A 25 W brushed motor has to be held on the axis of a boat model's water-cooled aluminium tail cone, and its 13 W of heat must reach that cone. The cone offers a flat ring seat, 52 mm inside and 72 mm outside, at the bottom of a 72 mm bore, with three M3 threads on a 62 mm circle, one of them at the bottom. The motor weighs 215 g and has a 36 mm can. Its face has a 13 mm boss 4.5 mm high and two M3 threads, 4 mm deep and 25 mm apart on the horizontal; they take M3 × 6 screws. A 16 mm coupling starts 4.3 mm beyond the seat. Stall torque is 0.21 N·m. The space is dry, and two are needed a year.

Heat decides the material: a plastic mount would insulate the motor. In 3 mm aluminium sheet, 13 W flowing from the can's edge out to the seat costs only about 2 K.

The disc is 71.7 mm across, so the 72 mm bore centres it with 0.15 mm to spare all round. A 13.2 mm hole takes the motor's boss and centres the motor in turn. Five 3.4 mm holes take the screws, two for the motor and three for the seat.

The thickness also suits the screws: through 3 mm, an M3 × 6 enters the motor by 3 mm of its 4 mm thread, while through 1.5 mm it would bottom. The boss then stands 1.5 mm past the seat, clear of the coupling. Strength is no issue, since the stall torque puts only 7 N on the 62 mm screw circle. A laser cuts every feature in one pass.

CAD program (FreeCAD, mm):

```python
"""Motor plate. It lies on the cone's seat at z = 0, with the motor toward +z; y points down in the boat."""

from math import cos, radians, sin

import FreeCAD as App
import Part
from FreeCAD import Vector

PLATE = 3
CLEAR = {2.5: 2.9, 3: 3.4, 4: 4.5, 5: 5.5}  # ISO 273 clearance holes
CONE_BORE = 72
MOTOR_PLATE_D, MOTOR_PLATE_PCD = CONE_BORE - 0.3, 62
MOTOR_BOSS = 13
MOTOR_SCREW_PITCH = 25


def polar(diameter, count, start=0):
    turns = [radians(start + 360 * k / count) for k in range(count)]
    return [(diameter / 2 * cos(a), diameter / 2 * sin(a)) for a in turns]


plate = Part.makeCylinder(MOTOR_PLATE_D / 2, PLATE)
holes = [Part.makeCylinder(MOTOR_BOSS / 2 + 0.1, PLATE)]
for x, y in polar(MOTOR_SCREW_PITCH, 2) + polar(MOTOR_PLATE_PCD, 3, 90):
    holes.append(Part.makeCylinder(CLEAR[3] / 2, PLATE, Vector(x, y, 0)))

result = plate.cut(holes)
Part.show(result)
```
